A servo opens the outlet gate of a granule spreader through a small gear. That gear is the part wanted here, 30,000 times a year.

- Gate: stainless sheet 2 mm thick, with teeth of module 2 and 20° on a pitch circle of 80 teeth, each cut 0.15 mm thinner than half the pitch. It swings 56° and needs up to 2.5 N m.
- The servo's axis is 106 mm from the gate's. It turns 180° at most.
- The servo's hub is 11.6 mm across with two flats 6 mm apart, and enters 2.8 mm from above. The shoulder over it, which the gear's upper face meets, lies 0.1 mm above the gate's upper face. An M4 screw with a 9 mm washer holds the gear from below.
- A fixed deck lies 0.4 mm above the gate's upper face.
- Fertiliser dust gets in, and nobody will grease it.

The centre distance settles the teeth: 2 × 106 / 2 − 80 = 26. The gate's 56° then turn the gear by 56 × 80 / 26 = 172°, inside the servo's 180°.

It runs dry against steel, so I mould it in acetal. The gate's 2.5 N m becomes 0.81 N m here, or 31 N at the pitch circle. On the 2 mm of tooth that the gate touches, that bends the root, 3.4 mm thick, with roughly 32 MPa. Sharp corners at the roots would about double that, to the 65 MPa or so at which acetal fails. So they have a radius of 0.5 mm, which brings the peak down to about 45 MPa and fits in the 0.5 mm of clearance beyond the tips of the gate's teeth.

The gear is 6 mm thick, so the thin gate stays in mesh if it lifts or drops a little. A recess 3 mm deep in the lower face takes the washer and leaves a 3 mm web and a 3 mm rim, an even wall that shrinks evenly.

The hole has flats 6.1 mm apart, 0.1 mm wider than the hub's, and they carry the torque. The teeth are cut 0.15 mm thin, like the gate's, which makes about 0.3 mm of backlash, so that dust does not jam them.

The model, in FreeCAD:

```python
"""Gate pinion."""

import math
import FreeCAD as App
import Part
from FreeCAD import Vector

GEAR_MODULE = 2
PINION_TEETH = 26
ROOT_RADIUS = 0.5  # within the clearance beyond the tips of the gate's teeth


def sin(a):
    return math.sin(math.radians(a))


def cos(a):
    return math.cos(math.radians(a))


def tan(a):
    return math.tan(math.radians(a))


def polar(r, a):
    return r * cos(a), r * sin(a)


def outline(points):
    """A polygon; the third number of each point is the radius of its corner."""
    corners, edges = [], []
    for k, (x, y, radius) in enumerate(points):
        p = Vector(x, y, 0)
        if not radius:
            corners.append([p])
            continue
        a, b = ((Vector(*points[i % len(points)][:2], 0) - p).normalize() for i in (k - 1, k + 1))
        half = a.getAngle(b) / 2
        corners.append([
            p + a * (radius / math.tan(half)),
            p + (a + b).normalize() * (radius * (1 / math.sin(half) - 1)),
            p + b * (radius / math.tan(half)),
        ])
    for before, corner in zip([corners[-1], *corners], corners):
        if (before[-1] - corner[0]).Length > 1e-5:
            edges.append(Part.LineSegment(before[-1], corner[0]).toShape())
        if len(corner) > 1:
            edges.append(Part.Arc(*corner).toShape())
    return Part.Face(Part.Wire(edges))


def teeth(count, numbers, first=0, backlash=0.3):
    """Points along involute teeth of 20 degrees."""
    pitch_r = GEAR_MODULE * count / 2
    base, root, tip = pitch_r * cos(20), pitch_r - 1.25 * GEAR_MODULE, pitch_r + GEAR_MODULE

    def roll(r):
        angle = math.acos(min(base / r, 1))
        return math.tan(angle) - angle

    flank = [(r, math.degrees((math.pi * GEAR_MODULE / 2 - backlash / 2) / 2 / pitch_r + roll(pitch_r) - roll(r))) for r in (root + (tip - root) * k / 4 for k in range(5))]
    return [polar(r, first + 360 * n / count + side * half) for n in numbers for side in (-1, 1) for r, half in flank[::-side]]


def flatted(d, across, z0, z1):
    """A shaft end or a hole with two flats."""
    round_bar = Part.makeCylinder(d / 2, z1 - z0, Vector(0, 0, z0))
    return round_bar.common(Part.makeBox(2 * d, across, z1 - z0, Vector(-d, -across / 2, z0)))


# Each tooth has ten points; the first and the last lie at its root
profile = [(*point, ROOT_RADIUS if k % 10 in (0, 9) else 0) for k, point in enumerate(teeth(PINION_TEETH, range(PINION_TEETH), 180 / PINION_TEETH))]

pinion = outline(profile).extrude(Vector(0, 0, 6))
recess_r = (GEAR_MODULE * PINION_TEETH - 11) / 2
pinion = pinion.cut(Part.makeCone(recess_r, recess_r - 3 * tan(3), 3))
pinion = pinion.cut(flatted(11.7, 6.1, 3, 6))

result = pinion
Part.show(result)
```
